- Guides the rack of a linear head, closes its gearbox and mounts it to the machine. Dry indoor use; 6,000 a year.
- Datum: motor axis z, joint face z = 0, rack along x. Keep below z = 70.
- Gear case: 80 mm square, R8, bosses 8 mm proud; 3 mm pins at (±36, 0), 4 mm proud.
- M5 screws at (±33.2, ±33.2): the −y pair clamp 10 mm; the +y pair enter 15.8 to 18.1 mm from the joint.
- Two bushings, 25 × 19 mm with 30 mm flanges, seated at x = ±39; axis y = 7, z = 30. Up to 660 N each.
- Output shaft at (0, −12): 26 × 8 mm bearing, z = 41 to 49, 590 N, sliding against a 1 mm wave-washer gap; 23 mm pinion, z = 22 to 38.
- Machine: plane y = 44, M8 at x = ±50, z = 15.5 and 44.5. Thrust 700 N along x; side load 70 N across the rack's tip, up to 350 mm from the motor axis.
- M3 grease plug in the end.

The housing joins three load paths, from bushings, bearing and foot, in one hollow shape. At 6,000 a year that suits a die casting in A380. The room opens toward the joint with 1.4 degrees of draft and 3 mm walls, which thicken at the bushings. Three slides form the foot side and the two rack passages.

The side walls alone would hold only the outer ends of the bushings. Angled ribs inside carry the inner ends, and the bearing boss is tied to the same ribs. Both bushing seats are bored 25 mm on one axis. The bearing seat is 26.01 mm, so the outer ring can slide under its washer.

Thrust acts 37 mm from the mounting plane and puts 700 × 37 / 100 = 260 N on each bolt pair. The side load at the rack's tip can add 70 × 350 / 100 + 70 / 2 = 280 N, so a pair carries up to 540 N, which is little for two M8 screws. The foot is 120 mm long and 10 mm thick, cored from below, with 9 × 14 mm slots for adjustment. The +y screws end in blind threads 19.5 mm deep, which leaves the end face closed over them. The −y pair sit in open corner recesses.

CAD program (build123d, mm):

```python
"""Rack housing."""

import functools
import math
from build123d import *

FRAME = 80
FRAME_R = 8
BOLT_CIRCLE = 94
BOLT_HOLE = 5.5
BOLT_XY = BOLT_CIRCLE / 2 * math.cos(math.radians(45))
FRONT_BOLTS = [(-BOLT_XY, -BOLT_XY), (BOLT_XY, -BOLT_XY)]
REAR_BOLTS = [(-BOLT_XY, BOLT_XY), (BOLT_XY, BOLT_XY)]
WALL = 3
STOCK = 0.5  # on faces that are machined
BORE_STOCK = 0.4  # at the mouth of a cored hole
CORE_WEB = 1.5  # left at the end of a cored hole, and drilled out
OUTER_DRAFT = 0.8
INNER_DRAFT = 1.4
SHORT_DRAFT = 4  # bosses, pins and pockets up to 10 deep
PIN_DRAFT = 2.3  # pins and pockets up to 20 deep
RIB_DRAFT = 8  # ribs and pockets up to 5 deep
STEP_DRAFT = 15  # steps up to 2 deep
ROOT_R = 1.2
CORE_R = 2.5  # upright corners of rooms and pockets
LEAD_IN, SMALL_LEAD_IN = 0.4, 0.3
RACK_PINION = dict(module=1.25, teeth=16, shift=0.2, face=16, backlash=0.08)


def pitch_r(gear):
    return gear["module"] * gear["teeth"] / 2 / math.cos(math.radians(gear.get("helix", 0)))


def polar(centre, radius, angle):
    return centre[0] + radius * math.cos(math.radians(angle)), centre[1] + radius * math.sin(math.radians(angle))


RACK_D = 20
RACK_MODULE = RACK_PINION["module"]
RACK_PITCH_LINE = RACK_D / 2 - RACK_MODULE  # from the bar's axis
RACK_Y, RACK_Z = 7, 30  # from the motor axis, and above the housing's joint face
OUTPUT_AT = (0, RACK_Y - RACK_PITCH_LINE - pitch_r(RACK_PINION) - RACK_PINION["shift"] * RACK_MODULE)
END_BEARING = (10, 26, 8, 15.1, 15.7)  # 6000
BEARING_GRIP = 0.01  # here the play of the bearing's outer ring in its seat
WAVE_GAP = 1
BUSHING_SEAT = 25
BUSHING_SHANK = 19
BUSHING_FLANGE_D = 30
BUSHING_X = 39  # where the flange seats
PIN_LENGTH = 10
PIN_PRESSED = 6
PIN_FREE = 3.03
PIN_DRILL = 2.8
PIN_FREE_DEPTH = PIN_LENGTH - PIN_PRESSED + 1
JOINT_PINS = [(-36, 0), (36, 0)]
M5_DRILL = 4.2
CASE_EDGE = 0.6
HOUSING_H = 56
SKIRT_H = 4
FLANGE_H = 10
FRONT_SETBACK = 0.6
COVE_H, COVE_R = 5, 30  # the front wall sweeps out to the skirt
RECESS_XY = 28.2  # walls of the two screw recesses
RECESS_R, CORNER_R, TOP_EDGE_R = 5, 2.2, 1
PANEL_D, PANEL_Y, PANEL_DEPTH = 73, 2.5, 1
PLUG_AT = (0, 34)  # a small screw at the back of the end panel
PLUG_BOSS_D, PLUG_BOSS = 8, 5  # below the roof
ROOF_Z = 52
SEAT_WALL_X, SEAT_WALL_Y, SEAT_WALL_RAMP = 33.3, -12, 6  # the side walls thicken at the bushings
REAR_POST = 5.5  # round each rear thread
RIB_W, RIB_R = 4, 2  # at the root
RIB_Z = 13  # lower edge of the bushings' inner seats
END_BEARING_Z = 41
END_SEAT_Z = END_BEARING_Z + END_BEARING[2] + WAVE_GAP
END_SEAT_D = END_BEARING[1] + BEARING_GRIP  # the outer ring slides, under the wave washer
END_BOSS_D, END_BOSS_Z, END_RELIEF_D = 33, 40.5, 19
REAR_CORE_DEPTH, REAR_THREAD_DEPTH, REAR_DRILL_DEPTH = 16, 19.5, 22
FOOT_LENGTH, FOOT_FRONT, FOOT_R, FOOT_ROOT_R = 120, 34, 4, 1
FOOT_BACK = 44  # the mounting plane, from the motor axis
SLOT_PITCH_X, SLOT_PITCH_Z, SLOT_W, SLOT_LENGTH = 100, 29, 9, 14  # for M8
FOOT_SLOTS = [(x * SLOT_PITCH_X / 2, RACK_Z + z * SLOT_PITCH_Z / 2) for x in (-1, 1) for z in (-1, 1)]
FOOT_POCKET_Y = 40  # floor of the pockets in the foot's underside
FOOT_POCKETS = [(45, 39, 44), (SLOT_PITCH_X, 11, 8)]  # pairs: distance, width, height
POST_POCKET_W, POST_POCKET_Y, POST_POCKET_Z = 6.5, 30, (25, 49.5)  # deeper, beyond the rear threads


def rise(depth, angle):
    return depth * math.tan(math.radians(angle))


def level(z):
    return Plane.XY.offset(z)


def edges_at(builder, axis, place):
    return builder.edges().filter_by_position(axis, place - 0.01, place + 0.01)


def turned(profile, at=(0, 0)):
    """A solid of revolution from (diameter, z) corners, about the upright through at."""
    with BuildPart(mode=Mode.PRIVATE) as body:
        with BuildSketch(Plane.XZ):
            Polygon(*[(d / 2, z) for d, z in profile], align=None)
        revolve(axis=Axis.Z)
    return body.part.moved(Location(at))


def core_pin(d, z0, z1, draft, at=(0, 0)):
    """A round core, d across at z0, that tapers toward z1."""
    return turned([(0, z0), (d, z0), (d - 2 * rise(abs(z1 - z0), draft), z1), (0, z1)], at)


def blind_hole(steps, z, way, at=(0, 0), lead=LEAD_IN):
    """A drilled hole from the face at z, way 1 up or -1 down: (diameter, depth) steps, a lead-in and the drill's point."""
    first = steps[0][0]
    profile, depth = [(0, 0), (first + 2 * lead, 0)], lead
    for d, end in steps:
        profile += [(d, depth), (d, end)]
        depth = end
    profile.append((0, depth + rise(steps[-1][0] / 2, 31)))
    return turned([(d, z + way * h) for d, h in profile], at)


def through_hole(d, z0, z1, at=(0, 0), leads=(LEAD_IN, 0)):
    """A bore from z0 up to z1 with a lead-in at either end."""
    low = [(d + 2 * leads[0], z0)] if leads[0] else []
    high = [(d + 2 * leads[1], z1)] if leads[1] else []
    return turned([(0, z0), *low, (d, z0 + leads[0]), (d, z1 - leads[1]), *high, (0, z1)], at)


def rack_passage_core(side):
    """The side core at +x or -x: the flat under the bushing's flange, a lead-in and the cored seat."""
    flat, cored, end = BUSHING_FLANGE_D + 1, BUSHING_SEAT - 2 * BORE_STOCK, BUSHING_X - BUSHING_SHANK - WALL
    lead = 0.6 + BORE_STOCK
    core = turned([(0, BUSHING_X + 2), (flat + 2, BUSHING_X + 2), (flat, BUSHING_X), (cored + 2 * lead, BUSHING_X),
                   (cored, BUSHING_X - lead), (cored - 2 * rise(BUSHING_X - end, INNER_DRAFT), end), (0, end)])
    return core.moved(Location((0, RACK_Y, RACK_Z), (0, 90 * side, 0)))


def foot_plane(y):
    """A sketch plane parallel to the foot that looks toward the housing; its x and y are the piece's x and z."""
    return Plane.XZ.offset(-y)


def foot_cores():
    """The four bolt slots and the pockets in the foot's underside."""
    back = FOOT_BACK + STOCK
    wider = 2 * rise(back - FOOT_FRONT, PIN_DRAFT)
    with BuildPart(mode=Mode.PRIVATE) as cores:
        with BuildSketch(foot_plane(back)):
            with Locations(*FOOT_SLOTS):
                SlotOverall(SLOT_LENGTH + wider, SLOT_W + wider, rotation=90)
        extrude(amount=back - FOOT_FRONT + 1, taper=PIN_DRAFT)
        with BuildSketch(foot_plane(back)):
            with Locations((0, RACK_Z)):
                for distance, width, height in FOOT_POCKETS:
                    with GridLocations(distance, 0, 2, 1):
                        RectangleRounded(width, height, CORE_R)
        extrude(amount=back - FOOT_POCKET_Y, taper=RIB_DRAFT)
        fillet(edges_at(cores, Axis.Y, FOOT_POCKET_Y), ROOT_R)
        low, high = POST_POCKET_Z
        with BuildSketch(foot_plane(FOOT_POCKET_Y)):
            with Locations((0, (low + high) / 2)):
                with GridLocations(2 * BOLT_XY, 0, 2, 1):
                    RectangleRounded(POST_POCKET_W, high - low, CORE_R)
        extrude(amount=FOOT_POCKET_Y - POST_POCKET_Y, taper=SHORT_DRAFT)
        fillet(cores.edges().group_by(Axis.Y)[0], ROOT_R)
    return cores.part


def mirrored(points):
    return points + [(-x, y) for x, y in points[::-1]]


def housing_room():
    """The hollow of the rack housing, less its bearing boss and ribs."""
    side, recess, front = FRAME / 2 - WALL, RECESS_XY - WALL, FRAME / 2 - FRONT_SETBACK - WALL
    post, rear = BOLT_XY - REAR_POST, FRAME / 2 - WALL
    with BuildPart(mode=Mode.PRIVATE) as room:
        with BuildSketch(level(-STOCK)) as outline:
            Polygon(*mirrored([(recess, -front), (recess, -recess), (side, -recess), (side, SEAT_WALL_Y - SEAT_WALL_RAMP), (SEAT_WALL_X, SEAT_WALL_Y),
                               (SEAT_WALL_X, post), (post, post), (post, rear)]), align=None)
            fillet(outline.vertices(), CORE_R)
        extrude(amount=ROOF_Z + STOCK, taper=INNER_DRAFT)
        # angled ribs that carry the inner ends of the bushings
        spread = rise(ROOF_Z - RIB_Z, INNER_DRAFT)
        x0, x1 = BUSHING_X - BUSHING_SHANK - spread, BUSHING_X - BUSHING_SHANK + WALL + spread
        y0, y1, y2 = OUTPUT_AT[1] - WALL / 2 - spread, OUTPUT_AT[1] + WALL / 2 + spread, RACK_Y + BUSHING_SEAT / 2 + WALL + spread
        for side in (1, -1):
            with BuildSketch(level(ROOF_Z)) as rib:
                Polygon(*[(side * x, y) for x, y in ((x0, y0), (FRAME / 2, y0), (FRAME / 2, y1), (x1, y1), (x1, y2), (x0, y2))][::side], align=None)
                fillet(rib.vertices(), RIB_R)
            extrude(amount=RIB_Z - ROOF_Z, taper=INNER_DRAFT, mode=Mode.SUBTRACT)
        # the bearing boss, tied to those ribs, and the boss of the grease plug
        add(core_pin(END_BOSS_D, ROOF_Z, END_BOSS_Z, SHORT_DRAFT, OUTPUT_AT), mode=Mode.SUBTRACT)
        with BuildSketch(level(ROOF_Z)):
            with Locations(OUTPUT_AT):
                Rectangle(x0 + x1, RIB_W)
        extrude(amount=END_BOSS_Z + 1 - ROOF_Z, taper=SHORT_DRAFT, mode=Mode.SUBTRACT)
        with BuildSketch(level(ROOF_Z)):
            Rectangle(RIB_W, FRAME)
            with Locations(polar(PLUG_AT, PLUG_BOSS_D / 4, 90)):
                SlotCenterToCenter(PLUG_BOSS_D / 2, PLUG_BOSS_D, rotation=90)
        extrude(amount=-PLUG_BOSS, taper=RIB_DRAFT, mode=Mode.SUBTRACT)
        fillet(room.edges().group_by(Axis.Z)[-1], ROOT_R)
    return room.part


@functools.cache
def housing_casting():
    """What the two die halves form of the rack housing; they part at the top of the skirt."""
    half, tall = FRAME / 2, HOUSING_H - SKIRT_H
    with BuildPart(mode=Mode.PRIVATE) as housing:
        with BuildSketch(level(SKIRT_H)):
            with Locations((0, FOOT_BACK)):
                Rectangle(FOOT_LENGTH, 2 * (FOOT_BACK - FOOT_FRONT))
        extrude(amount=tall, taper=OUTER_DRAFT)
        fillet(housing.edges().filter_by(Axis.Y).group_by(Axis.Z)[-1], FOOT_R)
        with BuildSketch(level(SKIRT_H)) as outline:
            Polygon(*mirrored([(RECESS_XY, FRONT_SETBACK - half), (RECESS_XY, -RECESS_XY), (half, -RECESS_XY), (half, FOOT_BACK)]), align=None)
            fillet([v for v in outline.vertices() if abs(abs(v.X) - RECESS_XY) + abs(v.Y + RECESS_XY) < 0.01], RECESS_R)
            fillet([v for v in outline.vertices() if v.Y < 0 and (abs(v.X) > half - 0.01 or v.Y < FRONT_SETBACK - half + 0.01)], CORNER_R)
        extrude(amount=tall, taper=OUTER_DRAFT)
        split(bisect_by=foot_plane(FOOT_BACK + STOCK))
        # blends: the foot's roots, then the edges of the end face and of the foot's ends
        fillet([e for e in housing.edges().filter_by_position(Axis.Y, FOOT_FRONT, FOOT_FRONT + 1) if abs(e.center().X) < half and e.bounding_box().size.Z > tall / 2], FOOT_ROOT_R)
        front = housing.edges().filter_by_position(Axis.Y, -half, FOOT_FRONT + 1).filter_by_position(Axis.Z, SKIRT_H + 1, HOUSING_H + 1)
        fillet([e for e in front if e.bounding_box().min.Z > HOUSING_H - 2 * FOOT_R or abs(e.center().X) > SLOT_PITCH_X / 2], TOP_EDGE_R)
        # the seats of the two front screws
        with BuildPart() as seats:
            with BuildSketch(level(SKIRT_H)):
                RectangleRounded(FRAME, FRAME, FRAME_R)
                Rectangle(2 * (RECESS_XY - WALL), 2 * FRAME, mode=Mode.SUBTRACT)
                with Locations((0, half - RECESS_XY + RECESS_R)):
                    Rectangle(2 * FRAME, FRAME, mode=Mode.SUBTRACT)
            extrude(amount=FLANGE_H - SKIRT_H, taper=OUTER_DRAFT)
            fillet(edges_at(seats, Axis.Z, FLANGE_H), TOP_EDGE_R)
        # the cove between them
        with BuildSketch(Plane.YZ):
            with BuildLine():
                low, high = (-half, SKIRT_H), (FRONT_SETBACK - half + rise(COVE_H, OUTER_DRAFT), SKIRT_H + COVE_H)
                RadiusArc(low, high, -COVE_R)
                Polyline(high, (WALL / 2 - half, SKIRT_H + COVE_H), (WALL / 2 - half, SKIRT_H), low)
            make_face()
        extrude(amount=RECESS_XY - CORNER_R, both=True)
        with BuildSketch(level(SKIRT_H)):
            RectangleRounded(FRAME, FRAME, FRAME_R)
        extrude(amount=-SKIRT_H - STOCK, taper=SHORT_DRAFT / 2)
        chamfer(housing.faces().sort_by(Axis.Z)[0].edges(), STOCK + CASE_EDGE)
        add(core_pin(PANEL_D, HOUSING_H, HOUSING_H - PANEL_DEPTH, STEP_DRAFT, (0, PANEL_Y)), mode=Mode.SUBTRACT)
        add(housing_room(), mode=Mode.SUBTRACT)
        add(core_pin(END_BEARING[1] - BORE_STOCK, END_BOSS_Z, END_SEAT_Z - STOCK, PIN_DRAFT, OUTPUT_AT), mode=Mode.SUBTRACT)
        add(core_pin(END_RELIEF_D, END_SEAT_Z - STOCK, ROOF_Z, STEP_DRAFT, OUTPUT_AT), mode=Mode.SUBTRACT)
        add([core_pin(BOLT_HOLE - BORE_STOCK, -STOCK, FLANGE_H - CORE_WEB, SHORT_DRAFT, at) for at in FRONT_BOLTS], mode=Mode.SUBTRACT)
        add([core_pin(M5_DRILL - 0.1, -STOCK, REAR_CORE_DEPTH, INNER_DRAFT, at) for at in REAR_BOLTS], mode=Mode.SUBTRACT)
    return housing.part


with BuildPart() as housing:
    add(housing_casting())
    add([foot_cores(), rack_passage_core(1), rack_passage_core(-1)], mode=Mode.SUBTRACT)
    split(bisect_by=Plane.XY)
    split(bisect_by=foot_plane(FOOT_BACK))
    with Locations((0, RACK_Y, RACK_Z)):
        Cylinder(BUSHING_SEAT / 2, FRAME, rotation=(0, 90, 0), mode=Mode.SUBTRACT)
    add(through_hole(END_SEAT_D, END_BOSS_Z, END_SEAT_Z, OUTPUT_AT), mode=Mode.SUBTRACT)
    add([through_hole(BOLT_HOLE, 0, FLANGE_H, at) for at in FRONT_BOLTS], mode=Mode.SUBTRACT)
    # The end face is closed over the rear corners, so the rear screws come from the motor's side
    add([blind_hole([(5, REAR_THREAD_DEPTH), (M5_DRILL, REAR_DRILL_DEPTH)], 0, 1, at) for at in REAR_BOLTS], mode=Mode.SUBTRACT)
    add([blind_hole([(PIN_FREE, PIN_FREE_DEPTH), (PIN_DRILL, PIN_FREE_DEPTH + 1)], 0, 1, at, SMALL_LEAD_IN) for at in JOINT_PINS], mode=Mode.SUBTRACT)
    with Locations((*PLUG_AT, HOUSING_H)):
        Hole(3 / 2, HOUSING_H - ROOF_Z + PLUG_BOSS)

result = housing.part
```
